- Job: close the back of an instrument column that holds mains wiring, a 100 W supply, a motor driver and a stepper motor, and let their heat out.
- Datum: x = 0 at mid-width, positive to the right seen from the front; z = 0 at the bench.
- It lies on one flat plane made by the column's side flanges (x = 177 to 195 on both sides), the base's rear wall (top edge at z = 84) and the head's rear flange (z = 485 to 507).
- M4 nuts are pressed into the side flanges at x = ±184.5, z = 95, 245 and 395, and into the head's flange at x = ±100, z = 494.
- A drain sleeve of 25 mm diameter passes through at x = 145, z = 103.5.
- A mains inlet sits in the base's rear wall; its flange ends at z = 69.
- Technicians take the cover off for service. Fingers must not reach the wiring when it is on.
- The cover is metal and must be earthed. A lead from the earth stud in the base's floor ends in an M4 ring terminal at x = -140, z = 190, on the cover's inner face.
- Room air, 60 a year.

A flat sheet is enough, because flanges carry it on all four sides. I take 1 mm DC01, laser-cut to 390 x 431 mm and powder coated. From z = 72 to 503 it laps the base's wall by 12 mm and the head's flange by 18, and stays clear of the inlet.

Eight 5 mm holes take M4 screws: three down each side, 10.5 mm from the edge, and two at the top. The extra play absorbs the welded housing's scatter.

Powder insulates, so the screws are no sure earth. An M4 x 12 stud, a separate piece that the program does not draw, is welded to the inner face at x = -140, z = 190 before coating. It and the steel round it are masked from the powder, and a nut clamps the earth lead's ring terminal on it.

For cooling there are two rows of 18 slots, 315 mm apart in height, so warm air leaves above and draws cool air in below. Each slot is 40 x 4 mm, which gives 28 cm² a row and stops a finger. The temperature inside is still to be tested.

The sleeve gets a 27 mm hole, 1 mm clear all round. All cut edges are broken by 0.2 mm, since hands hold the sheet by them.

The part in build123d (millimetres):

```python
"""Rear cover, drawn flat: X is the brief's x, Y its z (height above the bench), and Z = 0 the outer face."""

from build123d import *

EDGE_BREAK = 0.2  # cut edges of the housing that a hand meets are brushed at the bench, before the powder
WIDTH = 390
HALF = WIDTH / 2
FLANGE_HOLE = 10.5
FLANGE_X = HALF - FLANGE_HOLE
COVER_T, COVER_Z = 1, (72, 503)
COVER_SIDE_SCREWS = [(s * FLANGE_X, z) for s in (-1, 1) for z in (95, 245, 395)]
COVER_TOP_SCREWS = [(x, 494) for x in (-100, 100)]
VENT_L, VENT_W, VENT_PITCH, VENTS, VENT_Z = 40, 4, 14, 18, (125, 440)
M4_CLEAR = 4.5
OUTLET_X = 145
OUTLET_Z = 103.5
SLEEVE_D = 25
brushed = True

with BuildPart() as cover:
    with BuildSketch():
        with Locations((0, sum(COVER_Z) / 2)):
            RectangleRounded(WIDTH, COVER_Z[1] - COVER_Z[0], 3)
        with Locations(*COVER_SIDE_SCREWS, *COVER_TOP_SCREWS):
            Circle(M4_CLEAR / 2 + 0.25, mode=Mode.SUBTRACT)
        with Locations(*[(0, z) for z in VENT_Z]), GridLocations(VENT_PITCH, 0, VENTS, 1):
            SlotOverall(VENT_L, VENT_W, rotation=90, mode=Mode.SUBTRACT)
        with Locations((OUTLET_X, OUTLET_Z)):
            Circle(SLEEVE_D / 2 + 1, mode=Mode.SUBTRACT)
    extrude(amount=COVER_T)
    if brushed:
        sides = cover.edges().group_by(Axis.Z)
        chamfer(sides[0] + sides[-1], EDGE_BREAK)

result = cover.part
```
